Two stops on a robot's sliding tool shaft end its stroke, one near each end; a single design should serve both, so 1,200 are needed a year. The shaft is hardened, ground to 20 mm, and must not be drilled. Each stop lands on a polyurethane ring, 30 to 37.6 mm across, with up to 1,400 N. On the way it enters round openings, the narrowest 38 mm across. The upper one ends flush with the shaft's end. A wire ring, 22 mm across and 2 mm thick, sits there in a groove whose middle is 2.8 mm below that end; the stop must shut it in and rest against it, so that the shaft can't drop out. Both are in plain sight near the work and get wiped down. Their position is set at assembly.

A clamp ring grips the hardened shaft without marking it and can be set anywhere. Stainless 303 turns well and needs no coating where it is wiped.

The collar is 36.5 mm across, 0.75 mm clear in the 38 mm opening, and its flat face covers about 70% of the buffer ring. It is 8 mm high. A 1.2 mm slit on one side is closed by an M3 screw, whose head sinks within the outline so that it can't catch in the openings.

A recess 22.2 mm wide and 3.8 mm deep in the upper face encloses the wire ring, which rests on the recess's floor. If the clamp slips at the top, the ring still holds the shaft. On the lower collar the recess is simply unused. There only friction holds against 1,400 N, so the clamp's grip is to be tested.

CAD program (CadQuery, mm):

```python
"""Stop collar."""

import cadquery as cq

LEAD_IN = 0.5
SCREW_D = 3
SCREW_CLEAR = 3.4
SHAFT_D = 20
COLLAR_D = 36.5
COLLAR_T = 8
COLLAR_SLIT = 1.2
COLLAR_SCREW_X = 13.7
COLLAR_GRIP = 5
COLLAR_SINK = 6
SNAP_WIRE = 2
SNAP_UNDER = 2.8
SNAP_ROOM = 22.2

SNAP_FLOOR = COLLAR_T - SNAP_UNDER - SNAP_WIRE / 2

bore, r = SHAFT_D / 2, COLLAR_D / 2
collar = (
    cq.Workplane("XY")
    .circle(r)
    .circle(bore)
    .extrude(COLLAR_T)
    .cut(cq.Workplane("XY", origin=(0, 0, SNAP_FLOOR)).circle(SNAP_ROOM / 2).extrude(COLLAR_T - SNAP_FLOOR))
    .faces("<Z or >Z")
    .edges()
    .chamfer(LEAD_IN)
)

slit = cq.Workplane("XY").box(COLLAR_D, COLLAR_SLIT, COLLAR_T, centered=(False, True, False))

# the seat of the screw's head, open to the outside
head_seat = (
    cq.Workplane("XZ", origin=(r, -COLLAR_GRIP, COLLAR_T / 2))
    .slot2D(2 * (r - COLLAR_SCREW_X) + COLLAR_SINK, COLLAR_SINK)
    .extrude(r)
)

# clearance hole on the head's side of the slit, thread on the other
screw_plane = cq.Workplane("XZ", origin=(COLLAR_SCREW_X, 0, COLLAR_T / 2))
bolt_hole = screw_plane.circle(SCREW_CLEAR / 2).extrude(r)
tapped_hole = screw_plane.circle(SCREW_D / 2).extrude(-r)

result = collar.cut(slit).cut(head_seat).cut(bolt_hole).cut(tapped_hole)
```
